- Needed: 1,800 a year, nine to a brace.
- It gives an M5 screw its thread in the side of a thin aluminium collar or sleeve that holds a 19 mm strut tube.
- The collars are 25 mm outside and the sleeves 24 mm; both have a 19.1 mm bore. Each has a 7 mm radial hole where the screw goes.
- In eight of the nine places the screw's point enters a hole in the tube; in the ninth it only presses on the tube. Nothing of this part may reach into the bore.
- Datum: the outside of the collar, on the screw's axis.
- Load: up to 1,000 N sideways on the screw's point, and tightening to 1.2 N m, repeated at each fitting.
- It becomes one with its 6061 collar, which is heat-treated and anodised afterwards.
- Worn outdoors, close to clothing.

A sleeve's wall is only 2.45 mm, three turns of M5, which is too little for a screw that is pushed sideways and reset for years. This boss adds 5.2 mm outside and a 2.4 mm pilot inside the wall. Together they give 7.6 mm of thread, about 1.5 diameters.

The pilot is 6.8 mm across, so it locates in the 7 mm hole for welding. In a sleeve it stops 0.05 mm short of the bore. The thread therefore begins close to the tube and the loaded point overhangs little.

It is turned from 9 mm hexagon bar, with the outer corners chamfered at 45 degrees. The material is 6061, like the collars, so it can be TIG welded and then aged to T6 with them. The thread is tapped only after that, because welding and quenching would distort it.

The model, in FreeCAD:

```python
"""Collar boss. Its origin lies on the collar's outside."""

import math

import FreeCAD as App
import Part
from FreeCAD import Vector

BOSS_HEX, BOSS_H = 9, 5.2  # welded on for each M5 screw
BOSS_HOLE, BOSS_PILOT_L = 7, 2.4  # with its pilot the thread is 1.5 d long
WELD_PLAY = 0.2

corner_r = BOSS_HEX / 2 / math.cos(math.radians(30))
corners = [
    Vector(corner_r * math.cos(math.radians(a)), corner_r * math.sin(math.radians(a)), 0)
    for a in range(0, 360, 60)
]
boss = Part.Face(Part.makePolygon(corners + corners[:1])).extrude(Vector(0, 0, BOSS_H))

# 45 degree cone for the top corners, its seam turned to the middle of a flat
cone = Part.makeCone(BOSS_HEX / 2 + BOSS_H, BOSS_HEX / 2, BOSS_H)
cone.rotate(Vector(0, 0, 0), Vector(0, 0, 1), 30)
boss = boss.common(cone)

pilot = Part.makeCylinder((BOSS_HOLE - WELD_PLAY) / 2, BOSS_PILOT_L, Vector(0, 0, -BOSS_PILOT_L))
boss = boss.fuse(pilot).removeSplitter()
hole = Part.makeCylinder(5 / 2, BOSS_H + BOSS_PILOT_L + 2, Vector(0, 0, -BOSS_PILOT_L - 1))
boss = boss.cut(hole)

result = boss
Part.show(result)
```
